On the front of a chamber door this part carries the latch's hand lever, which makes a quarter turn on a 10 mm shoulder screw with 13 mm of M8 thread. From that screw's axis, with x toward the door's edge at 44 mm, and from the door's face, the lever's back lies 15 mm up on a wave washer (16 mm across, 0.8 mm high when pressed), a 5 mm stop pin stands at (9.9, -9.9), a plastic M5 glide screw supports the lever at (36, 0), and two M5 screws come through the door from behind at (30, ±10). The gasket loads the lever's roller with 73 N at x = 49, a user may pull the grip with 50 N, 75 mm on the other side, hands and cleaning agents touch the part daily, and 120 are needed a year.

The base is a small block full of threads, so at 120 a year it is milled from aluminium. I take 7075 for strong threads and hard anodise it against wear and cleaning.

The body is 54 x 33 mm and 12 mm thick, and ends 1 mm inside the door's edge. Round the spindle a 21 mm boss rises to 14.2 mm; with the washer's 0.8 mm that puts the lever at 15. The boss also gives the M8 thread its depth: 13 mm of screw would go right through a 12 mm body and press on the door.

The fixing holes are tapped M5 and filled from behind, so no fixing screw has its head under the lever. A third M5 takes the glide. When the grip is pulled with 50 N and the door is shut, the roller is held back with the gasket's 73 N and with 50 x 564 / 688 = 41 N of the pull, as the hand is 564 mm and the roller 688 mm from the door's hinge. The glide takes (50 x 75 + 114 x 49) / 36 = 259 N, which would otherwise tilt the lever on its spindle. On the 25 mm² flat of the glide's head that is about 10 MPa, which acetal bears. The stop pin's hole is reamed to 4.98 mm for a press fit. It and the threads are plugged while the part is anodised: a hard coat of 0.05 mm would close the hole by as much again and bind the screws.

The model, in FreeCAD:

```python
"""Latch base."""

import math
import FreeCAD as App
import Part
from FreeCAD import Vector

DOWEL_PRESS = 0.02  # holes for m6 dowels are reamed this much under size
LATCH_TURN = 90
LATCH_L, LATCH_W, LATCH_T, BOSS_D, BOSS_H = 54, 33, 12, 21, 14.2
NOSE = 43  # from the spindle to the end of the body, 1 mm inside the door's edge
LATCH_HOLES = ((30, -10), (30, 10))
LATCH_PIN_D = 5
LATCH_PIN_R = 14
GLIDE = (36, 0)
LATCH_PIN = (LATCH_PIN_R * math.cos(math.radians(LATCH_TURN / 2)), -LATCH_PIN_R * math.sin(math.radians(LATCH_TURN / 2)))


def hole(x, y, radius):
    return Part.makeCylinder(radius, BOSS_H + 2, Vector(x, y, -1))


base = Part.makeBox(LATCH_L, LATCH_W, LATCH_T, Vector(NOSE - LATCH_L, -LATCH_W / 2, 0))
corners = [e for e in base.Edges if e.BoundBox.ZLength > LATCH_T / 2]
base = base.makeFillet(2, corners)
base = base.fuse(Part.makeCylinder(BOSS_D / 2, BOSS_H)).removeSplitter()

holes = [hole(0, 0, 8 / 2)]  # M8
holes += [hole(x, y, 5 / 2) for x, y in (*LATCH_HOLES, GLIDE)]  # M5
holes.append(hole(*LATCH_PIN, (LATCH_PIN_D - DOWEL_PRESS) / 2))
base = base.cut(holes)

result = base
Part.show(result)
```
